- Frame of the filter basket in a pool cleaner. It lifts out upward by hand and empties through a door below.
- Must hold 2.5 litres, and 1 kg of wet leaves and sand; 13 m³/h passes through it.
- Datum: centre of its lower rim, x forward, y left, z up, in mm.
- Room: x ±60; guides at y ±111; 183 high along the middle.
- Door: closes against the rim; hinged on two 3 mm pins at x 55, z 4, outside y ±110. Its springy catch, 16 wide, hooks in at the rear, z 16. Its inlet, 35 x 160 outside, stands 23 high inside the basket.
- Two ribs of the closed lid, at x 0, y ±60, z 151.3, keep the basket down.
- Filter mesh, to be welded inside: two pieces 200 x 135, two 86 x 135, one 86 x 200.
- Lifted full of water it weighs about 4 kg.
- Chlorinated water; 30,000 a year.

A filter frame should be mostly holes. I mould it in polypropylene, which shrugs off chlorine and welds to polypropylene mesh. Walls are 2 mm.

The box is 106 x 220 mm at the rim and 151 mm high. It narrows upward by 1°, so it leaves the core easily and the dirt falls out below. About 3 litres remain once the door's inlet is in place.

Windows in the four sides and the top add up to some 0.073 m². At 13 m³/h the water crosses them at only 5 cm/s, which spares pump pressure. The bars between them carry the mesh. A 12 mm bar across the top's middle stays solid for the lid's ribs.

From that bar rises the grip, 4 mm thick with an 88 mm opening. Its upper beam is 8 mm high, and 40 N in the middle gives at most 21 MPa, even if its ends merely hinged. It reaches 177 mm, under the lid.

Each foot of the grip pulls 20 N into the top's crossing bars. Flat and only 2 mm thick, they would see about 25 MPa if their ends were held fast and 50 MPa if they hinged; polypropylene yields near 30 MPa. So the two 6 mm bars across the top at y ±50 each have a rib on their upper side, 2 mm thick and 8 mm high, from wall to wall. That leaves 12 MPa, even with hinged ends.

Lugs at the front hold the door's pins, and a slot in the rear wall takes its catch.

The model, in CadQuery:

```python
"""Frame of the filter basket, drawn where it sits in the pool cleaner: the centre of its lower rim, the brief's datum, lies at (-95, 0, 27)."""

import math
import cadquery as cq

BASKET = (-148, -42, 110, 27, 178)  # from x, to x, half width, from z, to z
BASKET_WALL = 2
BASKET_DRAFT = 1
DOOR_AT = (-40, 31)
DOOR_CATCH_Z = 43
DRAFT = 0.7


def block(x0, x1, y0, y1, z0, z1):
    return cq.Workplane("XY", origin=(x0, y0, z0)).box(x1 - x0, y1 - y0, z1 - z0, centered=False)


def rounded(width, height, r):
    sketch = cq.Sketch().rect(width, height)
    return sketch.vertices().fillet(r) if r else sketch


def pad(x0, x1, y0, y1, z0, z1, r=0.0, draft=DRAFT):
    """A block with round corners that has these sizes at z0 and narrows toward z1 by draft."""
    d = (z1 - z0) * math.tan(math.radians(draft))
    foot = rounded(x1 - x0, y1 - y0, r)
    top = rounded(x1 - x0 - 2 * d, y1 - y0 - 2 * d, r and r - d)
    return (
        cq.Workplane("XY", origin=((x0 + x1) / 2, (y0 + y1) / 2, z0))
        .placeSketch(foot, top.moved(cq.Location(cq.Vector(0, 0, z1 - z0))))
        .loft(ruled=True)
    )


BASKET_MID = (BASKET[0] + BASKET[1]) / 2
BASKET_ROWS = ((39, 100), (108, 168))


def basket_body(inset=0.0):
    x0, x1, half, z0, z1 = BASKET
    return pad(x0 + inset, x1 - inset, inset - half, half - inset, z0, z1 - inset, 6 - inset, BASKET_DRAFT)


x0, x1, half, z0, z1 = BASKET
keeper = block(x0 - 2, x0 + 6, -14, 14, z0, DOOR_CATCH_Z + 9)
basket = basket_body().cut(basket_body(BASKET_WALL))

for low, high in BASKET_ROWS:
    middle = (low + high) / 2
    long = (
        cq.Workplane("YZ", origin=(x0 - 1, 0, middle))
        .rarray(50, 1, 4, 1)
        .rect(44, high - low)
        .extrude(x1 - x0 + 2)
        .cut(keeper)
    )
    short = (
        cq.Workplane("XZ", origin=(BASKET_MID, 0, middle))
        .rarray(44.5, 1, 2, 1)
        .rect(37.5, high - low)
        .extrude(half + 1, both=True)
    )
    basket = basket.cut(long).cut(short)

roof = cq.Workplane("XY", origin=(BASKET_MID, 0, z1 - 3)).rarray(47, 50, 2, 4).rect(35, 44).extrude(3)
basket = basket.cut(roof)

grip = (
    cq.Workplane("YZ", origin=(BASKET_MID, 0, 0))
    .polyline([(-56, z1 - 1), (56, z1 - 1), (50, z1 + 26), (-50, z1 + 26)])
    .close()
    .extrude(2, both=True)
    .edges("|X and >Z")
    .fillet(10)
)
opening = cq.Workplane("XY").box(6, 88, 17).edges("|X").fillet(6).translate((BASKET_MID, 0, z1 + 9.5))
basket = basket.union(grip.cut(opening))

for y in (-50, 50):
    basket = basket.union(pad(x0 + 3, x1 - 3, y - 1.1, y + 1.1, z1 - 1, z1 + 8))  # ribs that carry the grip's feet from wall to wall

lug = (
    cq.Workplane("XZ", origin=(DOOR_AT[0], half, DOOR_AT[1]))
    .circle(8 / 2)
    .extrude(3.6)
    .union(block(x1 - 5, DOOR_AT[0], half - 3.6, half, z0, DOOR_AT[1] + 4))
    .cut(basket_body(BASKET_WALL / 2))
)
basket = basket.union(lug).union(lug.mirror("XZ"))

pivot = cq.Workplane("XZ", origin=(DOOR_AT[0], 0, DOOR_AT[1])).circle(2.92 / 2).extrude(half + 1, both=True)
basket = basket.cut(pivot)
basket = basket.cut(block(x0 - 1, x0 + 3, -9, 9, DOOR_CATCH_Z, DOOR_CATCH_Z + 4.5))  # for the door's catch; the mesh covers it

result = basket
```
